This piece closes the front of a 60 mm brushless motor and carries it on the machine; 5,000 a year. Datum: mounting face and shaft axis, minus into the motor.

The machine has a 60 mm square face, a 54 H7 bore 2.5 deep, and four M4 threads on a 70 circle at 45°. An 8 mm shaft passes through. A 608 bearing (22 x 7) lies from -3 to -10, takes 93 N and must slide lengthways; its spring washer pushes forward at -1.3. The housing tube starts at -12.5, 59.5 outside, with a 57 bore for 3.5 mm. Coil ends fill radii 15 to 23.5 behind -10.5; an insulator 53 across starts at -15, the stack at -16.5. Four M3 screws on a 49 circle at 45° have heads 6.3 x 1.9 bearing at -2. A 3 x 24 dowel, pressed in at radius 24.5 and 285°, ends at -25.5. Up to 90 °C.

The shape is hollow, with bosses and a hub, and 5,000 a year pays for a die. So I cast it in A380, then turn the pilot, spigot and bearing seat, drill and ream the holes, and paint the outside.

The flange is 60 square and 5.5 thick, with 4.5 holes for the M4 screws. The pilot is 2 high and the spigot 56.96, for the tube's 57. Between pilot and coil space the web is 3.5 thick, with its inner face at -1.5. The tie screws bear at -2, which is deeper than that, so each needs a pad; the pads reach to -5 and leave 3 mm under the head. Sunk there, the heads stay 0.1 below the mounting face.

The bearing hub is 28 across, 3 mm of wall round a seat of 22.008 in which the outer ring can slide. It ends at -10.5, where the coil ends begin. Ribs tie it to the rim, and a boss takes the dowel for 7.5 mm. Cored walls have 3° of draft, and the pads 6°.

The part in CadQuery (millimetres):

```python
"""Front shield. Origin on the mounting face."""

from math import cos, hypot, radians, sin, tan
import cadquery as cq

FLANGE, FLANGE_T, FLANGE_R, FLANGE_EDGE = 60, 5.5, 4, 0.5
PILOT_D, PILOT_H = 54, 2
MOUNT_PCD, MOUNT_D, MOUNT_SINK = 70, 4.5, 5.3
SHAFT_HOLE = 10.5
BODY_D = 59.5
FRONT_SEAM_Z = -12.5
LEAD_IN = 0.3
TIE_PCD = 49
TIE_RECESS_D = 8
TIE_SEAT_Z = -2
DIAGONALS = (45, 135, 225, 315)
M3_CLEAR = 3.4
SNUG = 0.02
SLIP = 0.04
BEARING_FIT = 0.008
CAST_DRAFT = 1.5
CORE_DRAFT = 3
SPIGOT_D = 57
SPIGOT_L = 3
SPIGOT_BORE = 53.6
CAST_FILLET, RIB_T, HUB_D = 0.8, 2, 28
FRONT_FLOOR_Z, FRONT_HUB_Z, FRONT_SEAT_Z, FRONT_BOSS_Z, FRONT_BOSS_D, FRONT_RIB_Z = -1.5, -10.5, -1.3, -5, 11, -7
RUN_OUT = 1.5
DOWEL_SINK = 3.6
DOWEL_D = 3
DOWEL_SEAT = 7.5
DOWEL_DRILL = 2.8
DOWEL_ANGLE = 285
DOWEL_BOSS_D = 5.5
FRONT_DOWEL_Z = -9
BEARING_D = 22


def polar(radius, angle):
    return radius * cos(radians(angle)), radius * sin(radians(angle))


def lean(height, draft):
    return abs(height) * tan(radians(draft))


def turned(points):
    """A (radius, z) outline revolved about the axis."""
    return cq.Workplane("XZ").polyline(points).close().revolve(360, (0, 0, 0), (0, 1, 0))


def drafted(diameter, height, draft):
    """A round boss that hangs down from its foot and narrows; the height is negative."""
    return cq.Solid.makeCone(diameter / 2 - lean(height, draft), diameter / 2, abs(height), cq.Vector(0, 0, height))


TIES = [polar(TIE_PCD / 2, a) for a in DIAGONALS]
DOWEL = polar(TIE_PCD / 2, DOWEL_ANGLE)
MOUNTS = [polar(MOUNT_PCD / 2, a) for a in DIAGONALS]

body, spigot, mouth, hub, end = BODY_D / 2, (SPIGOT_D - SLIP) / 2, SPIGOT_BORE / 2, HUB_D / 2, FRONT_SEAM_Z - SPIGOT_L


def inside_corner(edge):
    """True for the sharp hollow edges: round the floor, and where ribs and bosses meet the hub or the wall."""
    middle = edge.positionAt(0.5)
    radius = hypot(middle.x, middle.y)
    if abs(middle.z - FRONT_FLOOR_Z) < 0.01:
        return radius < mouth
    if edge.geomType() == "LINE" or not FRONT_DOWEL_Z - 0.01 < middle.z < FRONT_FLOOR_Z:
        return False
    hub_radius = hub + lean(FRONT_HUB_Z - middle.z, CORE_DRAFT)
    wall_radius = mouth - lean(end - middle.z, CORE_DRAFT)
    return min(abs(radius - hub_radius), abs(radius - wall_radius)) < 0.02


shield = (
    cq.Workplane("XY", origin=(0, 0, -FLANGE_T))
    .placeSketch(cq.Sketch().rect(FLANGE, FLANGE).vertices().fillet(FLANGE_R))
    .extrude(FLANGE_T, taper=CAST_DRAFT)
    .faces(">Z")
    .edges()
    .fillet(FLANGE_EDGE)
)
shield = shield.union(turned([
    (0, PILOT_H), (PILOT_D / 2 - LEAD_IN, PILOT_H), (PILOT_D / 2, PILOT_H - LEAD_IN), (PILOT_D / 2, -FLANGE_T),
    (body + lean(FRONT_SEAM_Z + FLANGE_T, CAST_DRAFT), -FLANGE_T), (body, FRONT_SEAM_Z), (spigot, FRONT_SEAM_Z),
    (spigot, end + LEAD_IN), (spigot - LEAD_IN, end), (0, end),
]))

# room for the coil ends, round the bearing hub
room = turned([
    (0, end), (0, FRONT_HUB_Z), (hub, FRONT_HUB_Z), (hub + lean(FRONT_HUB_Z - FRONT_FLOOR_Z, CORE_DRAFT), FRONT_FLOOR_Z),
    (mouth - lean(end - FRONT_FLOOR_Z, CORE_DRAFT), FRONT_FLOOR_Z), (mouth, end),
])
shield = shield.cut(room.edges(cq.selectors.RadiusNthSelector(0)).fillet(CAST_FILLET))

# pads under the tie screws, the dowel's boss, and ribs
dowel_boss = drafted(DOWEL_BOSS_D + 2 * lean(FRONT_DOWEL_Z - FRONT_FLOOR_Z, CORE_DRAFT), FRONT_DOWEL_Z - FRONT_FLOOR_Z, CORE_DRAFT)
pad = drafted(FRONT_BOSS_D, FRONT_BOSS_Z - FRONT_FLOOR_Z - CAST_FILLET, 2 * CORE_DRAFT)
pads = (
    cq.Workplane("XY", origin=(0, 0, FRONT_FLOOR_Z + CAST_FILLET))
    .pushPoints(TIES)
    .eachpoint(lambda place: pad.moved(place), useLocalCoordinates=True)
)
rib_l, rib_h = mouth - hub + RIB_T, FRONT_FLOOR_Z - FRONT_RIB_Z
rib_spread = 2 * lean(rib_h, CORE_DRAFT)
rib = (
    cq.Workplane("XY")
    .rect(rib_l, RIB_T)
    .workplane(offset=rib_h)
    .rect(rib_l + rib_spread, RIB_T + rib_spread)
    .loft()
    .val()
)
ribs = (
    cq.Workplane("XY", origin=(0, 0, FRONT_RIB_Z))
    .polarArray((hub + mouth) / 2, 0, 360, 4)
    .eachpoint(lambda place: rib.moved(place), useLocalCoordinates=True)
)
shield = (
    shield.union(cq.Workplane(obj=dowel_boss).translate((*DOWEL, FRONT_FLOOR_Z)))
    .union(pads)
    .union(ribs)
)
shield = shield.edges().filter(inside_corner).fillet(CAST_FILLET)

# seat of the floating bearing and its wave washer
seat = (BEARING_D + BEARING_FIT) / 2
shield = shield.cut(turned([
    (0, FRONT_HUB_Z), (seat + LEAD_IN, FRONT_HUB_Z), (seat, FRONT_HUB_Z + LEAD_IN), (seat, FRONT_SEAT_Z),
    (SHAFT_HOLE / 2, FRONT_SEAT_Z), (SHAFT_HOLE / 2, PILOT_H), (0, PILOT_H),
]))

# tie screws, mounting screws and the dowel
shield = (
    shield.copyWorkplane(cq.Workplane("XY", origin=(0, 0, PILOT_H)))
    .pushPoints(TIES)
    .cboreHole(M3_CLEAR, TIE_RECESS_D, PILOT_H - TIE_SEAT_Z, PILOT_H - FRONT_BOSS_Z + 1)
    .copyWorkplane(cq.Workplane("XY"))
    .pushPoints(MOUNTS)
    .cskHole(MOUNT_D, MOUNT_SINK, 90, FLANGE_T)
    .copyWorkplane(cq.Workplane(cq.Plane((*DOWEL, FRONT_DOWEL_Z), (1, 0, 0), (0, 0, -1))))
    .pushPoints([(0, 0)])
    .cskHole(DOWEL_D - SNUG, DOWEL_SINK, 90, DOWEL_SEAT)
    .pushPoints([(0, 0)])
    .hole(DOWEL_DRILL, DOWEL_SEAT + RUN_OUT)
)

result = shield
```
